The two halves of a floating ball's 800 mm shell join at the equator, and this ring ends the right half. Counting from the plane of the joint's 48 radial M5 screws toward its own half, it is bonded into a 3 mm aluminium bowl of 754 mm bore whose rim stands at 20 mm, and it slides over the other half's ring, which has a stop at -9 mm, a 773.7 mm land under the screws that ends at 3.5 mm, and a 770.7 mm spigot that ends at 16.5 mm, with a 4 mm O-ring in a 765 mm groove from 8.6 to 13.8 mm. A soft tread strip sits on the joint at 780 mm diameter and passes on the ground load of a 160 kg robot, the joint is opened for service and often lies under water, and 100 are made a year.

Sliding an O-ring past 48 screw holes would cut it, so the bore has two diameters. The lip over the screws is 774 mm inside, about 0.5 mm clear of the O-ring all round. A 20 degree ramp then leads down to a 771 mm sealing bore, which leaves 3 mm for the 4 mm cord, a squeeze of about a quarter. The holes stay on the wet side of the seal.

The lip is 3 mm thick and ends at -9 mm against the stop, so its position doesn't depend on the screws. On the other side, the bowl butts on a shoulder at 20 mm. An 18 mm tail inside it leaves a 1 mm line for epoxy, enough to take up a formed bowl's scatter.

Turning this from plate would waste nearly all of it. I roll an extruded 6061 section, weld and size it, then mill lip, ramp and bore in one set-up across the weld. It is anodised against the water.

The model, in FreeCAD:

```python
"""Socket hoop."""

import FreeCAD as App
import Part
from FreeCAD import Vector
from math import cos, hypot, radians, sin, tan

SPHERE_R = 400
LINER_RIM_R = 377
STRIP_W = 26
STRIP_T = 10
STRIPS = 12
STRIP_SCREWS = (-11, -4, 4, 11)
HOOP_IN_R, HOOP_T, HOOP_SHOULDER, HOOP_END, HOOP_BOND = 373, 3, 20, 38, 1  # the liner, which is the bowl, butts on the hoop's shoulder, and is bonded on its tail
HOOP_STOP = 9
SOCKET_R = 385.5
SOCKET_RAMP = 4
SEAL_LEAD = 20  # degrees between the axis and the ramp that squeezes the O-ring
LEAD = 0.5
CLEAR = {3: 3.4, 4: 4.5, 5: 5.5, 6: 6.6, 8: 9, 10: 11}  # ISO 273


def polar(r, angle):
    return r * cos(radians(angle)), r * sin(radians(angle))


def outline(*points):
    """A closed face through (r, z) points."""
    corners = [Vector(r, 0, z) for r, z in points]
    return Part.Face(Part.makePolygon([*corners, corners[0]]))


def eased(*points):
    """A turned section through (r, z); a third number chamfers that corner."""
    corners = []
    for before, here, after in zip([points[-1], *points], points, [*points[1:], points[0]]):
        if len(here) == 2:
            corners.append(here)
            continue
        for other in (before, after):
            run = hypot(other[0] - here[0], other[1] - here[1])
            corners.append(tuple(here[i] + (other[i] - here[i]) * here[2] / run for i in (0, 1)))
    return corners


def clearance(angle, thread, depth):
    """A radial screw hole, drilled that deep into the strip seat."""
    over = 1  # how far the cutter stands out of the seat
    return Part.makeCylinder(CLEAR[thread] / 2, depth + over, Vector(*polar(STRIP_SEAT - depth, angle), 0), Vector(*polar(1, angle), 0))


STRIP_SEAT = SPHERE_R - STRIP_T
TREAD_EDGE = STRIP_W / 2
LIP_R = STRIP_SEAT - HOOP_T
SEAL_SLOPE = tan(radians(SEAL_LEAD))
STRIP_PLACES = [360 * (k + 0.5) / STRIPS for k in range(STRIPS)]

HOOP_SLOPE = [(STRIP_SEAT, TREAD_EDGE), (STRIP_SEAT - (HOOP_SHOULDER - TREAD_EDGE) / 2, HOOP_SHOULDER)]
TAIL_R = LINER_RIM_R - HOOP_BOND
WEB_FACE = HOOP_SHOULDER - HOOP_T
RAMP_END = SOCKET_RAMP + (LIP_R - SOCKET_R) / SEAL_SLOPE
HOOP_TAIL = [*HOOP_SLOPE, (TAIL_R, HOOP_SHOULDER), (TAIL_R, HOOP_END, 1), (HOOP_IN_R, HOOP_END), (HOOP_IN_R, WEB_FACE)]
SOCKET_SECTION = eased(*HOOP_TAIL, (SOCKET_R, WEB_FACE), (SOCKET_R, RAMP_END), (LIP_R, SOCKET_RAMP, 0.4), (LIP_R, -HOOP_STOP, LEAD), (STRIP_SEAT, -HOOP_STOP))
SOCKET_HOLES = [clearance(place + a, 5, HOOP_T + 0.5) for place in STRIP_PLACES for a in STRIP_SCREWS]


def make_socket_hoop():
    hoop = outline(*SOCKET_SECTION).revolve(Vector(0, 0, 0), Vector(0, 0, 1), 360)
    return hoop.cut(SOCKET_HOLES)


result = make_socket_hoop()
Part.show(result)
```
